Between the rails of a model truck hangs a 0.4 kg battery in a tray; this part carries the tray below and 0.15 kg of electrics above, and ten are made a year. From its centre, the rails' flat tops run from 40 to 55 mm on each side, with M3 screws through them at (±58, ±45), and thin floor walls rise at ±49.5. The tray's M3 pillars stand at (±70.5, ±18). The controller, fuse holder, battery socket and relay are screwed down from above with M3 at (31.5, -28), (-35.5, -4), (-54, 0), (-54, -31), (49, 17), (49, -8) and (68.5, -31), and must come off without reaching underneath. Their lugs are 3 mm thick, and the lithium battery lies 3 mm below this part, with foam between.

With the battery below, nobody can hold a nut under the electrics. Their seven holes are therefore tapped in the plate itself, and that sets its thickness: 5 mm gives M3 ten turns of thread. Strength needs far less. The tray with its pillars adds 0.1 kg to the load and the plate itself 0.16 kg, so a jolt of 5 g on 0.8 kg is 39 N, about 1.5 MPa at the roots of the ears.

The seven threads open towards the battery, so their screws must be no longer than 8 mm, which ends flush under the plate. A 12 mm screw, as the pillars take, would run 1 mm into the battery.

The plate is 6061-T6, which takes threads well, and it also spreads the controller's heat. It is laser cut and left flat; the small holes and threads follow in a jig.

The body is 152 x 72 mm and covers all pillars and fittings. Only four ears, 14 mm wide, reach out to the rails. They end at 49 mm, 0.5 mm inside the floor walls.

The model, in CadQuery:

```python
"""Battery lid."""

import cadquery as cq

CLEAR = {3: 3.4, 4: 4.5, 5: 5.5, 6: 6.6}
BATTERY = (130, 67, 20)
LID_T, LID_HALF, LID_EAR, LID_SCREW = 5, (76, 36), (14, 49), (58, 45)  # the lid is bolted on the rails, and the tray hangs from it
BUFFER_D = 11
PILLARS = [(x * (BATTERY[0] + BUFFER_D) / 2, y) for x in (-1, 1) for y in (-18, 18)]
ESC = (60, 38, 20)
ESC_AT = (-2, -16)
FUSE = (26, 24, 18)
FUSE_AT = (-54, -15.5)
SOCKET = (16, 18, 10)
SOCKET_AT = (49, 4.5)
EAR = 7
RELAY, RELAY_AT = (26, 24, 25), (52, -24)

ESC_EARS = [(ESC_AT[0] + s * (ESC[0] + EAR) / 2, ESC_AT[1] - s * 12) for s in (1, -1)]
FUSE_EARS = [(FUSE_AT[0], FUSE_AT[1] + s * (FUSE[1] + EAR) / 2) for s in (1, -1)]
SOCKET_EARS = [(SOCKET_AT[0], SOCKET_AT[1] + s * (SOCKET[1] + EAR) / 2) for s in (1, -1)]
RELAY_EARS = [(RELAY_AT[0] + (RELAY[0] + EAR) / 2, RELAY_AT[1] - 7)]
LID_EARS = ESC_EARS + FUSE_EARS + SOCKET_EARS + RELAY_EARS
LID_SCREWS = [(u * LID_SCREW[0], v * LID_SCREW[1]) for u in (1, -1) for v in (1, -1)]

# plate with a screw ear at each end of its long sides
ears = (
    cq.Workplane("XY")
    .pushPoints([(-LID_SCREW[0], 0), (LID_SCREW[0], 0)])
    .rect(LID_EAR[0], 2 * LID_EAR[1])
    .extrude(LID_T)
)
lid = cq.Workplane("XY").rect(2 * LID_HALF[0], 2 * LID_HALF[1]).extrude(LID_T).union(ears)

# roots of the ears, tips of the ears, corners of the plate
lid = (
    lid.edges("|Z")
    .filter(lambda e: abs(e.Center().x) < LID_HALF[0] - 1 and abs(e.Center().y) < LID_EAR[1] - 1)
    .fillet(2)
)
lid = lid.edges("|Z and (>Y or <Y)").fillet(3)
lid = lid.edges("|Z and (>X or <X)").fillet(4)

# clearance holes for the pillars and lid screws, then the M3 tapped holes
result = (
    lid.faces(">Z").workplane(origin=(0, 0, 0))
    .pushPoints(PILLARS + LID_SCREWS)
    .hole(CLEAR[3])
    .faces(">Z").workplane(origin=(0, 0, 0))
    .pushPoints(LID_EARS)
    .hole(3)
)
```
